- Fills the gap between a drive drum's end face and the frame plate that it is screwed to, so that the screws don't bend the frame.
- The drum is 272 mm over its end faces; the plates are nominally 274 mm apart, and welding varies that. Each gap is 0.5 to 1.5 mm.
- Datum: the drum's axis, with angles from the frame link's direction.
- End face: 114 mm in diameter, with a nose of 49.95 mm that stands out through the plate.
- Four M8 screws on a 98 mm circle, at 40, 120, -120 and -40 degrees.
- The plate is a fork, open toward 180 degrees. The drum slides in from there, and only then can the gap be measured.
- Wet and muddy; it stays in place for years.
- 120 a year.

The gap is known only when the drum is in, with its nose through the plate. A closed ring could no longer be fitted. The shim is therefore a fork too, open toward 0 degrees, so that it follows the drum in from the same side. Together, plate and shim then surround the nose.

It is cut by laser from 1 mm stainless sheet, half the nominal spare width. Other gaps take the same outline in another thickness. Stainless won't rust away under the screws and loosen them.

The outline copies the 114 mm end face, so the screws press on all of it that the two slots leave. The slot is 50.5 mm wide, about 0.5 mm more than the nose. Holes of 9 mm clear the M8 screws. Those at 40 degrees leave only 1.75 mm beside the slot, which is enough for a piece that is only squeezed. The slot's outer corners are rounded by 2 mm.

The part in CadQuery (millimetres):

```python
"""Drum shim. Open the other way than the axle plate, so that it follows the drum in."""

import math
import cadquery as cq

LONG_TUBE = (20, 2.5, 3)
LAYER = LONG_TUBE[0]
DRIVE_BUSH = (50, 55, LAYER)
SHIM_T = 1
CLEAR = {3: 3.4, 4: 4.5, 5: 5.5, 6: 6.6, 8: 9}
PLATE_THREAD = (8, 13)
CASE_BOSS_D = 114
FORK_W = DRIVE_BUSH[0] + 0.5
PLATE_PCD = 98
PLATE_ANGLES = (-120, -40, 40, 120)


def polar(radius, angle):
    return radius * math.cos(math.radians(angle)), radius * math.sin(math.radians(angle))


PLATE_HOLES = [polar(PLATE_PCD / 2, angle) for angle in PLATE_ANGLES]

fork = (
    cq.Workplane("XY")
    .moveTo(CASE_BOSS_D, -FORK_W / 2)
    .lineTo(0, -FORK_W / 2)
    .threePointArc((-FORK_W / 2, 0), (0, FORK_W / 2))
    .lineTo(CASE_BOSS_D, FORK_W / 2)
    .close()
    .extrude(SHIM_T)
)

shim = (
    cq.Workplane("XY")
    .circle(CASE_BOSS_D / 2)
    .extrude(SHIM_T)
    .cut(fork)
    .edges("|Z")
    .edges(">X")
    .fillet(2)
    .faces(">Z")
    .workplane(origin=(0, 0, 0))
    .pushPoints(PLATE_HOLES)
    .hole(CLEAR[PLATE_THREAD[0]])
)

result = shim
```
